Behind the robot's rear shell we need a mount for a cooling fan and for the knob that releases the wheel brakes. The shell has to come off without disturbing either.

Datum: the deck's top face, on the fan's middle line, at the row of deck threads.

- Deck: M4 threads at x = 18, −18 and −78.
- Mounting plane for both units: 16 mm behind that row.
- Fan: 80 mm square, centre at x = 0, 59 mm up, M4 screws on a 71.5 mm square, put in from the front.
- Knob: panel thread M22, at x = −78, 61 mm up. Its nut is 26 mm across flats. Staff pull it outward with up to 60 N.
- Shell: inside radius 260 mm, its centre 236 mm in front of the mounting plane. The knob, 30 mm across, stands in a 31.5 mm hole in it.

Filtered room air passes through. 300 a year, one in each robot.

Both units share one plane, so one sheet with a single bend carries them: a foot on the deck and an upright 103 mm high. It stands free of the shell, which can be pulled off past the knob.

The material is 2 mm DC01 steel, laser-cut, bent and zinc plated. The pull on the knob decides the strength: 60 N × 61 mm = 3.7 N m at the bend. If only 60 mm of width beside the knob works, that is about 90 MPa, which the steel bears. The third foot hole lies straight below the knob to take this load.

The upright has a 76 mm hole for the fan's air and four 5.4 mm holes for clinch nuts, so the fan's screws need no spanner behind. The knob's hole is 22.3 mm. The sheet is 146 mm wide, from x = −98 to 48; its far corner lies about 255 mm from the shell's centre, inside the 260 mm.

CAD program (CadQuery, mm):

```python
"""Fan bracket. Beside the fan it carries the brake release, so that the rear shell comes off without it.

The origin is on the robot's axis at floor level, y to the rear and z up; the brief's datum lies at (0, 220, 259).
"""

import cadquery as cq

CLEAR = {2.5: 2.9, 3: 3.4, 4: 4.5, 5: 5.5, 6: 6.6}
CLINCH = {4: (5.4, 7.9, 2), 5: (6.4, 8.7, 2), 6: (8.7, 11, 4)}  # self-clinching nuts: hole, body, height
RELEASE_X = -78
RELEASE_Z = 320
SHELF_T = 3
DECK = (256, 245, (222, -112), (150, 190))
DECK_TOP = DECK[0] + SHELF_T
FAN_Y = 236
FAN_Z = 318

FAN_FEET = [(x, FAN_Y - 16) for x in (18, -18, RELEASE_X)]
FAN_HOLES = 71.5  # 80 mm fan, 71.5 between holes

left, right = RELEASE_X - 20, 48
t = 2  # sheet thickness and inner bend radius

feet = cq.Workplane("XY", origin=(0, 0, DECK_TOP))
back = cq.Workplane("XZ", origin=(0, FAN_Y, 0))
fan = cq.Workplane("XZ", origin=(0, FAN_Y, FAN_Z))

result = (
    cq.Workplane("YZ", origin=(left, 0, 0))
    .moveTo(FAN_Y - 26, DECK_TOP)
    .lineTo(FAN_Y - 2 * t, DECK_TOP)
    .tangentArcPoint((FAN_Y, DECK_TOP + 2 * t), relative=False)
    .lineTo(FAN_Y, FAN_Z + 44)
    .lineTo(FAN_Y - t, FAN_Z + 44)
    .lineTo(FAN_Y - t, DECK_TOP + 2 * t)
    .tangentArcPoint((FAN_Y - 2 * t, DECK_TOP + t), relative=False)
    .lineTo(FAN_Y - 26, DECK_TOP + t)
    .close()
    .extrude(right - left)
    .copyWorkplane(back)
    .pushPoints([(RELEASE_X, RELEASE_Z)])
    .circle(22.3 / 2)
    .cutBlind(t)
    .copyWorkplane(feet)
    .pushPoints(FAN_FEET)
    .circle(CLEAR[4] / 2)
    .cutBlind(t)
    .copyWorkplane(fan)
    .pushPoints([(0, 0)])
    .circle(76 / 2)
    .cutBlind(t)
    .copyWorkplane(fan)
    .rarray(FAN_HOLES, FAN_HOLES, 2, 2)
    .circle(CLINCH[4][0] / 2)
    .cutBlind(t)
)
```
